This shell closes the front of a robot's torso and must come off for work on the wiring. Heights are from the waist seam, depths from the torso's mid-plane. It fixes to a plate whose front face is 38 mm ahead, with M3 threads 32 mm either side at height 138, and meets the back shell on the mid-plane, where they are tied 79 mm either side at height 48. Shoulder drives of 76 mm diameter come out sideways at height 234. A ring sits round each, flat against the torso 122 mm from the centre, with screws 27 mm ahead of the drive's axis and 47 mm above and below it. A separate collar fills the neck, from 52 mm either side at height 249 to 84 mm at height 300. A USB hub reaches 54 mm ahead at height 178. The shell carries knocks only. Sixty are made a year.

At 60 a year a mould for a deep shell with inward bosses and side openings would cost more than it saves, so this is PA12 printed in powder, sanded and painted.

The skin is 3 mm thick. It grows from 176 mm wide at the waist to flat flanks 244 mm apart, where the shoulder rings need a plane to sit on. At the hub's height it is 73 mm deep, which clears the hub.

Two 10 mm bosses run back to the plate. Each has a 6.5 mm well for head and driver, and 4 mm of nylon under the head. Two more wells near the waist take the screws that tie it to the back shell. The flanks have 10 mm bosses inside with 2.3 mm pilot holes for the rings' thread-forming screws.

Half-round openings leave 1 mm round each shoulder drive. The neck is cut 0.2 mm clear of the collar, for an even seam under paint.

The part in build123d (millimetres):

```python
"""Chest."""

import math
from bisect import bisect
from collections import namedtuple
from functools import cache
from itertools import accumulate
from build123d import *

X, Y, Z = Vector(1, 0, 0), Vector(0, 1, 0), Vector(0, 0, 1)
DOWN = (Align.CENTER, Align.CENTER, Align.MAX)
SIDES = (1, -1)  # the robot's left, the robot's right
GAP = 1
SEAM = 0.2
CLEAR = {3: 3.4, 4: 4.5, 5: 5.5, 6: 6.6, 8: 9}
BOSS_D, WELL_D, BOSS_SEAT, PILOT_HOLE = 10, 6.5, 3, 2.3  # cover bosses for M3 and 2.9 thread-forming screws
Drive = namedtuple("Drive", "name d length flange_d m out_bolts out_pilot case_bolts case_pilot bore")
LARGE = Drive("Large actuator", 76, 56, 48, 4, (36, 6, 30), 18, (62, 6, 30), 44, 14)
TORSO_ROWS = [(0, 88, 58, 4), (48, 88, 60, 3.7), (97, 90, 65, 3.5), (128, 96, 69, 3.4), (156, 110, 72, 3.3), (173, 122, 73, 3.2), (198, 138, 74, 3.1), (234, 146, 73, 3.1),
              (268, 142, 65, 3), (286, 131, 57, 2.8), (295, 114, 52, 2.6), (301, 84, 48, 2.4), (311, 58, 41, 2.2), (325, 37, 32, 2), (340, 28, 28, 2)]  # height, half width, half depth, fullness
TORSO_HALF, TORSO_WALL, COLLAR = 122, 3, [(52, 249), (84, 300), (112, 345)]
SHOULDER_Z = 234
TRIM_SCREWS = (54, 94)
SPINE_IN = 34
SPINE_T = 4
BACK_SLOT, BACK_SLOT_PITCH, BACK_VENTS = (44, 4), 9, [(s * x, z) for s in SIDES for x, z in ((30, 50), (70, 212))]
TORSO_TIES = [(s * 79, 48) for s in SIDES]
CHEST_SCREWS = [(s * 32, 138) for s in SIDES]


def cross_section(x, y0, y1, z0, z1, n, mid, slope, side):
    """The outline across X at x: y0 to y1 wide at height mid, z0 to z1 high. n: 2 an ellipse, 3 full, 6 nearly square; (above, below) if they differ. Both halves lean in from mid by slope, the draft."""
    y, half, edges = (y0 + y1) / 2, (y1 - y0) / 2, []
    for high, power in zip((z1 - mid, z0 - mid), n if isinstance(n, tuple) else (n, n)):
        if abs(high) < 1e-6:
            edges.append(Edge.make_line((x, y1, mid), (x, y0, mid)))
            continue
        lean = min(slope * abs(high), 0.6 * half)
        turns = [k * math.pi / 400 for k in range(401)]
        rise = [abs(math.sin(t)) ** (2 / power) if 0 < k < 400 else 0 for k, t in enumerate(turns)]
        fine = [Vector(x, y + (half - lean * r) * math.copysign(abs(math.cos(t)) ** (2 / power), math.cos(t)), mid + high * r) for t, r in zip(turns, rise)]
        run = [0, *accumulate((b - a).length for a, b in zip(fine, fine[1:]))]
        spots = [(bisect(run, s := run[-1] * k / 12) - 1, s) for k in range(1, 12)]
        points = [fine[0], *(fine[i] + (fine[i + 1] - fine[i]) * ((s - run[i]) / (run[i + 1] - run[i])) for i, s in spots), fine[-1]]
        ways = [Vector(0, -lean, way * high).normalized() * (run[-1] / 12) for way in (1, -1)]
        edges.append(Edge.make_spline(points, ways, parameters=list(range(13)), scale=False))
    return Wire([edges[side < 0], Edge.make_line((x, y0, mid), (x, y1, mid))] if side else edges)


def rounded(s, depth, how):
    """Rows that close the end s over depth: a "dome", a barrel about "y" or "z" (which narrows at its tip, for draft), or "flat" with an edge of that radius."""
    x, y0, y1, z0, z1, n, mid = s
    y, out = (y0 + y1) / 2, []
    for f in (0.12, 0.2, 0.3, 0.4, 0.5, 0.6, 0.7, 0.8, 0.87, 0.93, 0.97, 0.99, 1):
        fy, fz = {"dome": (f, f), "y": (1, f), "z": (f, 1 - (1 - f) ** 4 * 1.3), "flat": (1, 1)}[how]
        edge = abs(depth) * (1 - f) * (how == "flat")
        out.append((x + depth * (1 - math.sqrt(1 - f * f)), y + (y0 - y) * fy + edge, y + (y1 - y) * fy - edge, mid + (z0 - mid) * fz + edge, mid + (z1 - mid) * fz - edge, n, mid))
    return out


def even(rows):
    """Rows at even steps, on curves that pass through the given ones and never overshoot them: a loft through uneven sections bulges."""
    flat = [(*r[:5], *(r[5] if isinstance(r[5], tuple) else (r[5], r[5])), r[6]) for r in rows]
    steps = [math.hypot(b[0] - a[0], max(abs(v - u) for u, v in zip(a[1:5], b[1:5]))) for a, b in zip(flat, flat[1:])]
    rates = [[(v - u) / h for u, v in zip(a, b)] for a, b, h in zip(flat, flat[1:], steps)]
    slopes = [rates[0], *([2 * p * q / (p + q) if p * q > 0 else 0 for p, q in zip(a, b)] for a, b in zip(rates, rates[1:])), rates[-1]]
    out, count = [], min(max(round(sum(steps) / 15), 20), 40)
    for i in range(count):
        s, k = i * sum(steps) / (count - 1), 0
        while k < len(steps) - 1 and s > steps[k]:
            s, k = s - steps[k], k + 1
        t, h = s / steps[k], steps[k]
        r = [(1 + 2 * t) * (1 - t) ** 2 * a + t * (1 - t) ** 2 * h * p + t * t * (3 - 2 * t) * b + t * t * (t - 1) * h * q for a, b, p, q in zip(flat[k], flat[k + 1], slopes[k], slopes[k + 1])]
        out.append((*r[:5], (r[5], r[6]), r[7]))
    return out


def laid(rows, wall, start, end, past):
    rows = [(*r[:5], r[5] if len(r) > 5 else 2.5, r[6] if len(r) > 6 else (r[3] + r[4]) / 2) for r in rows]
    if wall:
        slope = lambda k, i: (rows[min(k + 1, len(rows) - 1)][i] - rows[max(k - 1, 0)][i]) / (rows[min(k + 1, len(rows) - 1)][0] - rows[max(k - 1, 0)][0])
        rows = [(r[0], *(r[i] + wall * math.hypot(1, slope(k, i)) * (1 if i % 2 else -1) for i in range(1, 5)), *r[5:]) for k, r in enumerate(rows)]
    for way, how in ((1, start), (-1, end)):
        first, rest = (rows[0], rows[1:]) if way > 0 else (rows[-1], rows[-2::-1])
        first = (first[0] + way * (wall if how else -past * bool(wall)), *first[1:])
        rows = ((rounded(first, way * max(how[0] - wall, 1), how[1]) if how else [first]) + rest)[::way]
    return even(rows)


def body(rows, wall=0.0, start=None, end=None, side=0, past=1.0, draft=0, at=Plane.XY):
    """A smooth solid along X through rows (x, y0, y1, z0, z1, n, mid); n and mid may be left off; mid = z0 (a flat bottom) is for solid bodies with square or dome ends only.
    start, end: (depth, "dome", "y", "z" or "flat") closes that end inside the first or last x, round or with an edge radius, and the next row lies further in than depth; None cuts it square and leaves it open.
    With wall: the room inside, which runs past an open end. side: 1 or -1 gives only what lies above or below mid; a room then reaches 1 past it, so that a half shell is the one less the other. at: where X, Y and Z lie."""
    rows = [(*r[:6], r[6] - side * bool(wall)) for r in laid(rows, wall, start, end, past)]
    near = [(rows[max(k - 1, 0)], rows[min(k + 1, len(rows) - 1)]) for k in range(len(rows))]
    steep = [min(math.hypot(1, max(abs(b[1] - a[1]), abs(b[2] - a[2])) / (b[0] - a[0])), 4) for a, b in near]
    return Solid.make_loft([at * cross_section(*r, math.tan(math.radians(draft)) * s, side) for r, s in zip(rows, steep)])


UPRIGHT = Plane((0, 0, 0), x_dir=Z, z_dir=Y)  # rows run upward, widths along X, depths along Y


def facing(point, way):
    """A place at point whose z looks along way."""
    return Location(Plane(Vector(point), z_dir=way))


def across_y(points, y):
    return [Vector(x, y, z) for x, z in points]


def moved(points, by):
    return [Vector(p) + by for p in points]


def grid(dx, dy, at=(0, 0)):
    return [(at[0] + i * dx / 2, at[1] + j * dy / 2) for i in SIDES for j in SIDES]


def both_sides(half):
    """An outline from its half on +x."""
    return [*half, *((-x, y) for x, y in reversed(half) if x)]


def pegs(points, way, d, length):
    return [Solid.make_cylinder(d / 2, length, Plane(Vector(p), z_dir=way)) for p in points]


def slab(x, y, z):
    """A box between the limits on each axis."""
    low, high = zip(*(sorted(v) for v in (x, y, z)))
    return Solid.make_box(*(b - a for a, b in zip(low, high)), Plane(low))


def drill(points, way, d, depth, lead=0):
    with Locations(*[facing(p, -way) for p in points]):
        Cylinder(d / 2, depth, align=DOWN, mode=Mode.SUBTRACT)
        if lead:
            Cone(d / 2, d / 2 + lead, lead, align=DOWN, mode=Mode.SUBTRACT)


def screw_well(seats, way, grip=BOSS_SEAT, reach=70):
    """A cover's screw hole: clearance beyond the head's seat, and a well for head and driver."""
    add(pegs(moved(seats, -way), way, CLEAR[3], grip + 2), mode=Mode.SUBTRACT)
    add(pegs(seats, -way, WELL_D, reach), mode=Mode.SUBTRACT)


def prism(plane, points, depth, radius=0, mode=Mode.ADD):
    """Extrudes an outline, with round corners, along the plane's normal."""
    with BuildSketch(plane) as outline:
        Polygon(*points, align=None)
        if radius:
            fillet(outline.vertices(), radius)
    extrude(outline.sketch, depth, dir=plane.z_dir, mode=mode)


def hollow(outer, room, solid=()):
    """A cover: its skin less the room inside, in which bosses and pads stand."""
    add(outer)
    add(room.cut(*solid) if solid else room, mode=Mode.SUBTRACT)


def keep(solid):
    add(solid, mode=Mode.INTERSECT)


def remove(*solids):
    add(list(solids), mode=Mode.SUBTRACT)


@cache
def torso_body(wall=0, end=0):
    return body([(z, -w, w, -d, d, n, 0) for z, w, d, n in TORSO_ROWS], wall, side=end, at=UPRIGHT)


def collar_zone(grow=0):
    (x, z), *rest = COLLAR
    with BuildPart() as zone:
        prism(Plane.XZ.offset(-100), both_sides([(x + grow, z - grow), *((a + grow, b) for a, b in rest)]), 200, 4)
    return zone.part.solid()


def trim_screws(side, x):
    return [Vector(side * x, y, z) for y, z in grid(*TRIM_SCREWS, (0, SHOULDER_Z))]


end = -1

plate = SPINE_IN + SPINE_T
flanks = [slab((s * (TORSO_HALF - TORSO_WALL), s * 200), (-100, 100), (0, 400)) for s in SIDES]
bosses = pegs(across_y(CHEST_SCREWS, end * plate), Y * end, BOSS_D, 50) + [p for s in SIDES for p in pegs(trim_screws(s, TORSO_HALF - 10), X * s, BOSS_D, 10)]
bosses += pegs(across_y(TORSO_TIES, -2 * end), Y * end, BOSS_D, 60)
with BuildPart() as part:
    hollow(torso_body(0, end), torso_body(TORSO_WALL, end), flanks + bosses)
    keep(slab((-TORSO_HALF, TORSO_HALF), (-100, 100), (-1, 400)))
    remove(collar_zone(SEAM))
    drill([(-150, 0, SHOULDER_Z)], X, LARGE.d + 2 * GAP, 300)
    screw_well(across_y(CHEST_SCREWS, end * (plate + 4)), -Y * end, 4)
    for s in SIDES:
        drill(trim_screws(s, TORSO_HALF), -X * s, PILOT_HOLE, 10)
    if end > 0:  # the back shell only: its air slots and pilot holes; the chest, with end = -1, has neither slots nor these holes
        with BuildSketch(Plane.XZ.offset(-plate)) as slots:
            with Locations(*BACK_VENTS):
                with GridLocations(0, BACK_SLOT_PITCH, 1, 4):
                    SlotOverall(*BACK_SLOT)
        extrude(slots.sketch, 50, dir=Y, mode=Mode.SUBTRACT)
        drill(across_y(TORSO_TIES, 0), Y, PILOT_HOLE, 9)
    else:
        screw_well(across_y(TORSO_TIES, -BOSS_SEAT), Y)

result = part.part
```
